Six outlets on each trunking length need a lid that keeps them to IP55 when shut, opens by hand without tools and swings back out of a plug's way; that makes 120,000 a year. Taking the outlet's centre and front face as datum, the lid lies flush in a well 58.6 × 74.6 mm and 5.2 mm deep, on a soft foam ring 56.4 × 72.4 mm outside and 3 mm wide, which must be pressed from 3 mm to a nominal 2 mm and pushes back with up to 14 N. On one side two 2 mm pins lie across the run at 32.9 mm, ±24 mm and 2.6 mm deep, each in a slot 6.6 mm wide and 5.8 mm deep; on the other a slot 17 mm wide runs from 31.7 mm to a fixed bar, whose inner face is at 34.6 mm and whose underside is 9.8 mm deep, open above the bar to a thumb. The well's wall is cut down to 4 mm deep at the pins' slots, which are open outward, and to 2.4 mm deep at the latch's slot, which runs back to the casing's face, 12 mm deep.

Hinge, lid and latch are one PC-ABS moulding, since at 120,000 a year every separate pin or spring would have to be fitted. The lid is 57 × 73 mm and 3.2 mm thick, which leaves the foam its 2 mm in the 5.2 mm well. It still bows a little at the free corners, where the foam is squeezed less, so IP55 has to be tested on aged samples.

Two arms end in knuckles that snap over the pins through 1.8 mm mouths. The mouths face along the run, square to the foam's push, so the seal cannot work them off. Two small slides in the mould form them.

The latch takes about half the push, 7 N. It is an arm 16 mm wide and 1 mm thick, hung from a 1.6 mm strap, with a barb reaching 0.8 mm under the bar. The barb's upper face is square, so the push does not cam it free; its lower face slopes, so the lid clicks shut. A thumb pressing the arm inward releases it and then lifts the lid.

The model, in CadQuery:

```python
"""Outlet cover. Z = 0 is the casing's front face; the outlet's front face, from which the brief gives depths, is at Z = 12."""

from math import radians, sqrt, tan
import cadquery as cq

DRAFT = 1
DEEP_DRAFT = 0.6
DOME_DRAFT = 30
SHUT_OFF = 3  # the lean of snap arms, beside which a mould's halves meet
PLAY = 0.2
OUTLET_L = 72
OUTLET_H = 12
OUTLET_WALL = 1.4
LEAD_L, LEAD_W = 1.5, 0.6  # the lead-in of the knuckles' mouths
SLIDE_PLAY = 0.1
COVER_L, COVER_W, COVER_R, COVER_GAP = 57, 73, 2.5, 0.8
COVER_T = 3.2  # it squeezes foam of 15 kPa by 31% at the hinges, and by a quarter at the free corners, which bow 0.23
HINGE_X = -32.9
HINGE_Y = 24
KNUCKLE_L, KNUCKLE_MOUTH, PIN_D = 6, 1.8, 2
LATCH_W = 16
LATCH_T = 1
LATCH_NOSE = 1.9
LATCH_BEVEL = 1
STRAP_T = 1.6
BARB = 0.8  # square: even without friction it holds four times its 7 N of the seal's push
CATCH_Z = 2.2
SEAL_GAP = 2
LEDGE_Z = OUTLET_H - COVER_T - SEAL_GAP
HINGE_Z, KNUCKLE_R = (OUTLET_H + LEDGE_Z) / 2, (OUTLET_H - LEDGE_Z) / 2
CATCH_X, STRAP_Z = OUTLET_L / 2 - OUTLET_WALL, OUTLET_H - STRAP_T
LATCH_X = CATCH_X - SLIDE_PLAY - (OUTLET_H - CATCH_Z) * tan(radians(SHUT_OFF))


def level(z):
    """The plane at that height over the casing's front face."""
    return cq.Workplane("XY", origin=(0, 0, z))


def latch_points():
    """Side view of a cover's latch, from the cover's face down its outer side, round the square barb, and back under its strap."""
    lean, tip, face = tan(radians(SHUT_OFF)), CATCH_Z - LATCH_NOSE, CATCH_X - SLIDE_PLAY
    return [(LATCH_X - LATCH_BEVEL, OUTLET_H), (LATCH_X + LATCH_BEVEL * lean, OUTLET_H - LATCH_BEVEL), (face, CATCH_Z), (CATCH_X + BARB, CATCH_Z), (CATCH_X + BARB, CATCH_Z - PLAY), (face - 2 * PLAY, tip),
            (face - LATCH_T + LATCH_NOSE * lean, tip), (LATCH_X - LATCH_T + STRAP_T * lean, STRAP_Z), (COVER_L / 2 - PLAY, STRAP_Z), (COVER_L / 2 - PLAY, OUTLET_H)]


def knuckle_rooms():
    """The drafted slices in which a cover's two arms lie."""
    return (
        level(OUTLET_H)
        .pushPoints([(HINGE_X, HINGE_Y), (HINGE_X, -HINGE_Y)])
        .rect(COVER_L, KNUCKLE_L)
        .extrude(-OUTLET_H, taper=DEEP_DRAFT)
    )


outline = cq.Sketch().rect(COVER_L, COVER_W).vertices().fillet(COVER_R).reset()
cover = level(OUTLET_H).placeSketch(outline).extrude(-COVER_T, taper=DRAFT)

# arms, whose knuckles snap over the body's pins along the run, square to the seal's push
mouth_x = HINGE_X - KNUCKLE_R
lead_foot = KNUCKLE_MOUTH / 2 + LEAD_W
lead_top = lead_foot - LEAD_L * tan(radians(DOME_DRAFT))
arm_profile = (
    cq.Sketch()
    .push([(HINGE_X / 2, OUTLET_H - COVER_T / 2)])
    .rect(-HINGE_X, COVER_T)
    .reset()
    .push([(HINGE_X, HINGE_Z)])
    .circle(KNUCKLE_R)
    .circle((PIN_D + PLAY) / 2, mode="s")
    .reset()
    .push([(HINGE_X - KNUCKLE_R / 2, HINGE_Z)])
    .rect(KNUCKLE_R, KNUCKLE_MOUTH, mode="s")
    .reset()
    .polygon(  # the mouth's lead-in
        [
            (mouth_x, HINGE_Z - lead_foot),
            (mouth_x + LEAD_L, HINGE_Z - lead_top),
            (mouth_x + LEAD_L, HINGE_Z + lead_top),
            (mouth_x, HINGE_Z + lead_foot),
            (mouth_x, HINGE_Z - lead_foot),
        ],
        mode="s",
    )
    .clean()
)
arms = cq.Workplane("XZ").placeSketch(arm_profile).extrude(COVER_W / 2, both=True)
cover = cover.union(arms.intersect(knuckle_rooms()))

# a latch at the free edge clicks shut and holds it against the seal; pressed in from the side, it is the grip
latch = (
    cq.Workplane("XZ")
    .polyline(latch_points())
    .close()
    .extrude(LATCH_W, both=True)
    .intersect(level(OUTLET_H).rect(2 * OUTLET_L, LATCH_W).extrude(-OUTLET_H, taper=DEEP_DRAFT))
)
cover = cover.union(latch)
cover = (
    cover.edges("|Y")
    .edges(cq.selectors.BoxSelector((0, -LATCH_W, STRAP_Z - 0.01), (CATCH_X, LATCH_W, STRAP_Z + 0.01)))
    .fillet(COVER_GAP)
)

result = cover
```
